- Pulls a wheel dolly's sliding frame shut. It joins a piston to an eye on the frame.
- Length between the eye's face and the piston's face: 340 mm. Both have M12 threads at least 17 mm deep.
- Runs 275 mm through a 15.875 mm guide bore with a rubber O-ring and a wiper. With the frame shut, the guide's front face is 37 mm from the eye, and a plate in front of it begins at 24 mm.
- Assembly: the rod goes through the seal with the piston's end first. Both joints are then tightened with spanners.
- Load: 6 kN of pull, 7.6 kN at worst. No push to speak of.
- Oil at 14.3 MPa inside; grit and salt water outside.
- 3,000 a year.

Strength is easy to get; the surface is the harder part. Outside the seal the rod meets grit and salt, so I use C45, ground and hard-chromed to 15.8 mm, a close running fit in the guide.

The weakest section is the 9.4 mm relief behind each M12 thread: 7,600 / 69 mm² = 110 MPa, well within C45. The reliefs let both neighbours seat on the shoulders.

The piston's end has a 15° cone, 2.6 mm long, that opens the O-ring without cutting it. The other end never passes the seal, so it needs only a small chamfer.

The spanner flats, 13 mm apart, therefore go at the eye's end, from 3 to 19 mm. Even with the frame shut they stay 5 mm outside the plate.

The rod is turned, the flats are milled, and the running surface is ground and plated.

The model, in OpenSCAD:

```openscad
// Rod.

$fn = 96;

OPENING = 260;
BLOCK_Y = 92;
RAM_FLOOR = 28;
ROD_D = 15.8;
ROD_THREAD = 12;
ROD_END = 17;
ROD_FRONT = 40;
ROD_RELIEF_D = 9.4;
ROD_RELIEF_W = 4;
ROD_FLATS = 13;
FLATS_L = 15.875;
ROD_FLATS_AT = 3;
LEAD_L = 2.6;  // lead-in for an O-ring, to ISO 3601-2
LEAD_ANGLE = 15;
LEAD_IN = LEAD_L * tan(LEAD_ANGLE);
PISTON_Y = BLOCK_Y + RAM_FLOOR + OPENING;
ROD_L = PISTON_Y - ROD_FRONT;

module flats(across, start) {
    for (side = [-1, 1])
        translate([side * across, 0, start + FLATS_L / 2])
            cube([across, 2 * across, FLATS_L], center = true);
}

// M12 at both ends; it enters its seal piston end first, so the flats never pass it
module rod() {
    difference() {
        rotate_extrude()
            polygon([
                [0, -ROD_END],
                [ROD_THREAD / 2 - 1.2, -ROD_END],
                [ROD_THREAD / 2, -ROD_END + 1.2],
                [ROD_THREAD / 2, -ROD_RELIEF_W],
                [ROD_RELIEF_D / 2, -ROD_RELIEF_W],
                [ROD_RELIEF_D / 2, 0],
                [ROD_D / 2 - 0.5, 0],
                [ROD_D / 2, 0.5],
                [ROD_D / 2, ROD_L - LEAD_L],
                [ROD_D / 2 - LEAD_IN, ROD_L],
                [ROD_RELIEF_D / 2, ROD_L],
                [ROD_RELIEF_D / 2, ROD_L + ROD_RELIEF_W],
                [ROD_THREAD / 2, ROD_L + ROD_RELIEF_W],
                [ROD_THREAD / 2, ROD_L + ROD_END - 1.2],
                [ROD_THREAD / 2 - 1.2, ROD_L + ROD_END],
                [0, ROD_L + ROD_END],
            ]);
        flats(ROD_FLATS, ROD_FLATS_AT);
    }
}

rod();
```
